This shaft joins motor, reducer, brake and encoder inside a sealed track drive. All positions are in mm from the drive's mounting face, along the axis:

| Neighbour | Bore | From – to |
|---|---|---|
| Reducer input, keyway 6 wide | 20 | 0 – 29 |
| Ball bearing 25 × 52 × 15 | 25 | 31 – 46 |
| Motor rotor, bonded | 50 | 62 – 94 |
| Second ball bearing, same size | 25 | 110 – 125 |
| Brake disc, keyway 6 wide | 20 | 127 – 158 |
| Encoder ring, bonded | 20.04 | 191 – 201 |

The inner rings turn with the shaft and must not creep. A spring loads the bearings with 150 N along the axis. The brake disc must not wander. Torque is 9.5 N m lasting and 19 N m peak, at 3,000 r/min; the brake holds 16 N m. We build 240 a year.

Every neighbour has to slide on from one end or the other, so the diameters fall away on both sides of a single collar. It is 56 mm across and 5 mm wide, and the rotor stops against it. The rotor's seat is 49.94 mm, which leaves 0.06 mm for adhesive.

Shoulders of 32 mm place the bearings. Their seats are 25.01 mm for a light press. Beyond them both ends are 20 mm, with keyways 6 mm wide and 3.5 mm deep for reducer and brake. The brake disc sits between the step at 127 mm and a retaining ring, whose groove starts at 158 mm.

The front bearing's seat starts at 30 mm. A start at 29 mm, just where the reducer input ends, leaves no gap for tolerances. If the two touch, the spring's 150 N goes into the reducer instead of the front bearing. The start at 30 mm leaves a gap of 1 mm and still carries the whole bearing from 31 mm.

The shaft is 200 mm long, turned from 42CrMo4 with milled keyways. Taking only the 16.5 mm left under a keyway, 19 N m gives 16 × 19,000 / (π × 16.5³) = 22 MPa in shear. Strength alone would allow a plainer steel.

The model, in CadQuery:

```python
"""Motor shaft."""

import cadquery as cq

TIGHT = 0.02
K5 = 0.01
BONDED = 0.06
KEY = 6
KEY_DEEP = 3.5
STACK = (62, 94)
MOTOR_BEARING, MOTOR_SEATS, MOTOR_KEYS = (25, 52, 15), (31, 110), (14, 148)  # 6205
BRAKE_HUB = (127, 158)
ENCODER_AT = 191

(front, rear), clip = MOTOR_SEATS, BRAKE_HUB[1]
r, wide, seat = (MOTOR_BEARING[0] + K5) / 2, MOTOR_BEARING[2], (50 - BONDED) / 2
end = ENCODER_AT + 11

# The front seat starts 1 mm past the end of the reducer input, so that the spring loads the bearing and not the reducer
shaft = (
    cq.Workplane("XZ")
    .polyline([
        (0, 2), (9, 2), (10, 3), (10, front - 1),
        (r - 0.5, front - 1), (r, front - 0.5), (r, front + wide),
        (16, front + wide), (16, STACK[0]),
        (seat - 1, STACK[0]), (seat, STACK[0] + 1), (seat, STACK[1]),
        (28, STACK[1]), (28, STACK[1] + 5), (16, STACK[1] + 5), (16, rear),
        (r, rear), (r, BRAKE_HUB[0] - 0.5), (r - 0.5, BRAKE_HUB[0]),
        (10, BRAKE_HUB[0]), (10, clip), (9.5, clip), (9.5, clip + 1.3), (10, clip + 1.3),
        (10, end - 1), (9, end), (0, end),
    ])
    .close()
    .revolve(360, (0, 0), (0, 1))
)

keyways = (
    cq.Workplane("YZ", origin=(10 - KEY_DEEP, 0, 0))
    .pushPoints([(0, z) for z in MOTOR_KEYS])
    .slot2D(16 - TIGHT, KEY - TIGHT, 90)
    .extrude(KEY_DEEP + 1)
)

result = shaft.cut(keyways)
```
